Body of a hand-worked needle valve that lets air or purge gas into a vacuum oven. It sees full vacuum to 0.3 bar, and solvent vapour. 500 a year.

Datum is the rear of the front panel, 1.5 mm thick with a 12.4 mm hole. Nuts threaded M12 x 1 clamp the body and press the packing.

**Stem:** thread M7 x 0.75, ending 6 mm behind the datum when shut; 60 degree needle of 4.4 mm; shank 5 mm. It lifts 3 mm. Flow needs a 3 mm bore.

**Packing:** rings 8.4 mm across, stacked 9.5 mm high from 5 mm in front.

**Fittings:** two taper R 1/8, screwed in 6.5 mm, 7.4 at most. One enters on the axis from behind. The other is an elbow, 12 mm behind the datum; its middle is 25.5 mm from the axis and its thread reaches 18.5 mm from there. A spanner must turn the elbow's 14 mm nut, parallel to the axis, from 29.5 mm back.

Everything but the side port lies on one axis, so this is a turned part. Hexagon bar of C360 brass, 27 mm across flats, gives a grip for the spanner and a flat for the side port, 13.5 mm from the axis where the elbow wants it.

In front, an M12 x 1 neck 13 mm long passes the panel. Its 8.5 mm packing box is 8 mm deep, so the rings stand 1.5 mm proud and the nut can press them.

The seat lies 18 mm behind the datum, just behind the side port. It is a 60 degree cone only 0.4 mm wide round a 3.2 mm orifice; a narrow seat closes tight with little torque.

Both ports are tapped 9.5 mm deep. The tap's lead takes two turns, leaving 7.7 mm of full thread, more than the deepest fitting needs. The tap drill is 8.6 mm, as Rp 1/8 allows 8.64 mm at most; the 8.8 mm drill that suits G 1/8 would leave the thread too shallow and the sealant more to fill.

Behind the seat the hexagon is turned down to 18 mm round. That leaves about 8 mm beside the elbow's nut for the spanner.

The model, in build123d:

```python
"""Vent valve body."""

from math import radians, tan
from build123d import *

X, Y, Z = Vector(1, 0, 0), Vector(0, 1, 0), Vector(0, 0, 1)
RUNNING = 0.05
DRILL_ANGLE = 118
HEX_FACE, HEX_SLOPE = 0.98, tan(radians(30))  # a hexagon's chamfer starts at this share of its flats
DEPTH = 388
BOTTOM_Z = 8
CONSOLE_Y, CONSOLE_Z = -38, 161
PANEL_Z = (BOTTOM_Z + CONSOLE_Z) / 2
VALVE_X = 147
SOCKET = 8
FITTING_ARM = 24
TUBE_STOP = FITTING_ARM - SOCKET  # from a fitting's middle to the end of its tube
CONNECTOR_REACH = 20
THREAD_CHAMFER = 0.7
VALVE_TURNS = 4
SPARE_THREAD = 2
SEAT_WIDTH, SEAT_ANGLE = 0.4, 60
OUTLET_WALL = 4.5  # between the seat and the end port
WASHER_T = 1.5
PACKING_LENGTH = 4
GLAND_LENGTH = 4
SEAL_LEAD = (0.3, 0.8)  # depth and length of the slopes that the packing passes


class GasLine:
    """A gas line: its tube, fittings and angle needle valve."""
    z = PANEL_Z + 39
    tube = 6.35
    wall = 0.9
    bend = 15
    nose = 11.11  # compression thread, 20 to the inch
    nut = 14  # across flats
    block = 13  # square of the elbows
    pipe = (9.73, 0.907, 8.6)  # ISO 7-1 thread of the valve's ports: diameter, pitch, tap drill
    pipe_reach = 6.5  # of a taper fitting that is pulled up; one at its limit goes a turn further
    pipe_tapped = 9.5  # to the tap's tip, which leads the full thread by two turns
    pipe_drilled = 11.5
    side_port = 12  # behind the valve's shoulder
    outlet = 18  # across the round end, which leaves room for a spanner on the elbow's nut
    elbow_reach = 12  # from the valve's side to the middle of its elbow
    body = 27  # across flats
    seat = 18  # behind the valve's shoulder
    bonnet = 12
    bonnet_nut = 16  # across flats
    bonnet_length = 13
    packing = 8.5
    wave = 10  # across the wave washer that keeps the packing loaded
    stem = 5
    thread = (7, 0.75)
    thread_end = 6  # of the shut stem, behind the valve's shoulder
    needle = 4.4
    orifice = 3.2
    bush = 13
    hub = 19
    knob = 36
    rim = 18  # height of the knob's widest line

    @property
    def bore(self):
        return self.tube - 2 * self.wall

    @property
    def length(self):
        """Of the body, behind its shoulder."""
        return self.hexagon + self.pipe_drilled

    @property
    def hexagon(self):
        """Its length."""
        return self.seat + OUTLET_WALL

    @property
    def side_mouth(self):
        return 0, self.body / 2, -self.side_port

    @property
    def ports(self):
        """The mouth of each pipe thread, and the way in."""
        return (self.side_mouth, -Y), ((0, 0, -self.length), Z)

    @property
    def ledge(self):
        """Where the packing washer lies, over the valve's shoulder."""
        return self.bonnet_length - 8

    @property
    def gland_top(self):
        return self.ledge + WASHER_T + PACKING_LENGTH + GLAND_LENGTH

    @property
    def stem_shoulder(self):
        return self.ledge - VALVE_TURNS * self.thread[1]

    @property
    def shank(self):
        """The stem's own diameter, in rings that are reamed to its nominal one."""
        return self.stem - RUNNING

    @property
    def skirt(self):
        """The depth of the packing nut."""
        return self.bonnet_length - 3.5

    @property
    def crown_hole(self):
        return self.stem + 0.5

    def on_cone(self, r):
        """The point (r, z) of the cone that seat and needle share."""
        return r, (r - self.orifice / 2 - SEAT_WIDTH) / tan(radians(SEAT_ANGLE / 2)) - self.seat

    @property
    def elbow(self):
        return Vector(VALVE_X - self.body / 2 - self.elbow_reach, CONSOLE_Y + self.side_port, self.z)

    @property
    def elbow_socket(self):
        return self.elbow + Y * TUBE_STOP

    @property
    def mouth(self):
        return Vector(VALVE_X, CONSOLE_Y + self.length + CONNECTOR_REACH, self.z)

    @property
    def stub_length(self):
        return DEPTH + STUB - self.mouth.Y + SOCKET


VENT = GasLine()
STUB = 45


def place(origin, z_dir, x_dir=None):
    return Location(Plane(origin=origin, x_dir=x_dir or (Y if abs(z_dir.X) > 0.5 else X), z_dir=z_dir))


def drill(points, way, d, depth):
    with Locations(*[place(p, way) for p in points]):
        Cylinder(d / 2, depth, align=(Align.CENTER, Align.CENTER, Align.MIN), mode=Mode.SUBTRACT)


def disc(d, z0, z1, mode=Mode.ADD, at=((0, 0),)):
    with Locations(*[(x, y, (z0 + z1) / 2) for x, y in at]):
        Cylinder(d / 2, z1 - z0, mode=mode)


def outline(*corners):
    """A face through corners (u, v), or (u, v, radius) where one is rounded."""
    turning = sum(a[0] * b[1] - b[0] * a[1] for a, b in zip(corners, corners[1:] + corners[:1]))
    with BuildSketch() as face:
        Polygon(*[c[:2] for c in (corners if turning > 0 else corners[::-1])], align=None)
        for u, v, radius in (c for c in corners if len(c) == 3):
            fillet(face.vertices().sort_by_distance((u, v, 0))[0], radius)
    return face.sketch


def turned(*corners, mode=Mode.ADD):
    """Revolves the profile (r, z) about z."""
    revolve(Plane.XZ * outline(*corners), Axis.Z, mode=mode)


def drill_point(d):
    return d / 2 / tan(radians(DRILL_ANGLE / 2))


def blind_hole(mouth, way, d, depth):
    """Full size to that depth, then the drill's point."""
    with BuildPart() as hole:
        turned((0, 0), (d / 2, 0), (d / 2, depth), (0, depth + drill_point(d)))
    add(place(mouth, way) * hole.part, mode=Mode.SUBTRACT)


def hexagon(flats, z0, z1):
    """A length of hexagon bar, chamfered at both ends, with its corners on x."""
    face, corner = HEX_FACE * flats / 2, 0.6 * flats
    chamfered = (corner - face) * HEX_SLOPE
    with BuildPart() as bar:
        with BuildSketch(Plane.XY.offset(z0)):
            RegularPolygon(flats / 2, 6, major_radius=False)
        extrude(amount=z1 - z0)
        turned((0, z0), (face, z0), (corner, z0 + chamfered), (corner, z1 - chamfered), (face, z1), (0, z1), mode=Mode.INTERSECT)
    return bar.part


def box_profile(line):
    """The packing box, (r, z) from the bonnet's top."""
    r, (drop, lead) = line.packing / 2, SEAL_LEAD
    return [(r + drop, line.bonnet_length), (r, line.bonnet_length - lead), (r, line.ledge)]


line = VENT

d, pitch = line.thread
pipe, _, tap_drill = line.pipe
orifice, end = line.orifice / 2, -line.length
with BuildPart() as body:
    add(hexagon(line.body, -line.hexagon, 0))
    disc(line.bonnet, 0, line.bonnet_length)
    disc(line.outlet, end, -line.hexagon)
    chamfer([body.edges().sort_by(Axis.Z)[k] for k in (0, -1)], THREAD_CHAMFER)
    turned((0, line.bonnet_length), *box_profile(line), (0, line.ledge), mode=Mode.SUBTRACT)
    disc(d, -line.thread_end - SPARE_THREAD, line.ledge, Mode.SUBTRACT)
    disc(d - pitch, -line.seat, 0, Mode.SUBTRACT)
    # Seat and orifice
    turned((0, -line.seat), line.on_cone(orifice + SEAT_WIDTH), line.on_cone(orifice), (orifice, end), (0, end), mode=Mode.SUBTRACT)
    # Side port to the chamber, end port for the air or purge gas: both Rp 1/8
    for mouth, way in line.ports:
        blind_hole(mouth, way, tap_drill, line.pipe_drilled)
        drill([mouth], way, pipe, line.pipe_tapped)

result = body.part
```
